A 10 kV switchgear tank of about 500 kg stands on four identical uprights, 400 apart. Design the upright. Datum: the tank's front face and the floor.

- The tank is 480 deep; its underside is 600 up.
- In front, the uprights also part the cable compartments, out to 225 from the face and up to 799.
- An earth bar, 10 x 100, crosses all four uprights, its front 125 before the face and its lower edge 150 up.
- Sheet covers hang on the front by hooks 20 high, at 150 and 650 up, and lift 8 to come off. Two neighbouring covers, 2 thick and 2 apart, share each hooking place.
- The unit must pass a doorway 725 wide, covers off.

It stands on concrete indoors and must be held down. 480 a year.

One folded plate serves as leg and as compartment wall. It is mild steel 3 thick, 705 deep and 799 high, which leaves 20 for the doorway. Behind the tank's face it is cut down to 600, and the tank rests on that edge.

An inner upright takes about a third of the weight: 1.6 kN on 480 x 3 mm, or 1.1 N/mm². A free strip 600 high would buckle at about 4.3, so 3 mm is enough.

Two flanges of 40 are folded the same way. The foot has two 10 mm holes for concrete screws. The front one stiffens the edge and has two slots, 6.6 wide for a pair of covers and 29 high for hook, lift and 1 mm of play.

An opening of 11 x 101 passes the earth bar, which is welded in. Everything is cut by laser before folding, then painted.

CAD program (CadQuery, mm):

```python
"""Stand wall. Carries the tank, and walls a cable box in front of it."""

import cadquery as cq


def span(size, middle=0):
    return middle - size / 2, middle + size / 2


ANCHOR_CLEAR = 10
GAS_D = 480
GAS_Z = (600, 1510)
STAND_T, STAND_FLANGE, CABLE_BOX_D, CABLE_BOX_H = 3, 40, 225, 799  # with its covers off the unit is 705 deep, and passes the door
CABLE_COVER_T = 2
COVER_HOOK_Z = (150, 650)
COVER_HOOK_H = 20
COVER_LIFT = 8
STAND_FEET = (60 - CABLE_BOX_D, GAS_D - 60)
TEE_Y = 155
CLEAT_H = 60
CLEAT_RAIL_Z = (150, 250)
CLEAT_RAIL_T = 10
CLEAT_RAIL_Y = CLEAT_H / 2 - TEE_Y
RELIEF = 2.5 * STAND_T


def block(xs, ys, zs):
    """A box between the given faces."""
    size = [abs(b - a) for a, b in (xs, ys, zs)]
    return cq.Workplane("XY", origin=(min(xs), min(ys), min(zs))).box(*size, centered=False)


# A sheet with flanges bent up at the front and the foot; where they meet, the corner is relieved.
piece = (
    block((0, STAND_T), (-CABLE_BOX_D, GAS_D), (0, CABLE_BOX_H))
    .union(block((0, STAND_FLANGE), (-CABLE_BOX_D, STAND_T - CABLE_BOX_D), (0, CABLE_BOX_H)))
    .union(block((0, STAND_FLANGE), (-CABLE_BOX_D, GAS_D), (0, STAND_T)))
    .cut(block((0, STAND_FLANGE), (-CABLE_BOX_D, RELIEF - CABLE_BOX_D), (0, RELIEF)))
)
piece = (
    piece
    .edges("<X and ((|Z and <Y) or (|Y and <Z))")
    .fillet(2 * STAND_T)
    .edges(cq.selectors.NearestToPointSelector((STAND_T, STAND_T - CABLE_BOX_D, (CABLE_BOX_H + RELIEF) / 2)))
    .fillet(STAND_T)
    .edges(cq.selectors.NearestToPointSelector((STAND_T, (GAS_D - CABLE_BOX_D + RELIEF) / 2, STAND_T)))
    .fillet(STAND_T)
)

piece = piece.cut(block((0, STAND_T), (0, GAS_D), (GAS_Z[0], CABLE_BOX_H)))
piece = piece.cut(
    cq.Workplane("XY")
    .pushPoints([(STAND_FLANGE / 2 + STAND_T, y) for y in STAND_FEET])
    .circle(ANCHOR_CLEAR / 2)
    .extrude(STAND_T)
)
piece = piece.cut(
    block((0, STAND_T), (CLEAT_RAIL_Y, CLEAT_RAIL_Y + CLEAT_RAIL_T + 1), (CLEAT_RAIL_Z[0], CLEAT_RAIL_Z[1] + 1))
)
for z in COVER_HOOK_Z:  # each slot takes the hooks of two covers
    piece = piece.cut(
        block(
            span(2 * CABLE_COVER_T + 2.6, STAND_FLANGE / 2 + STAND_T),
            (-CABLE_BOX_D, STAND_T - CABLE_BOX_D),
            (z, z + COVER_HOOK_H + COVER_LIFT + 1),
        )
    )

result = piece
```
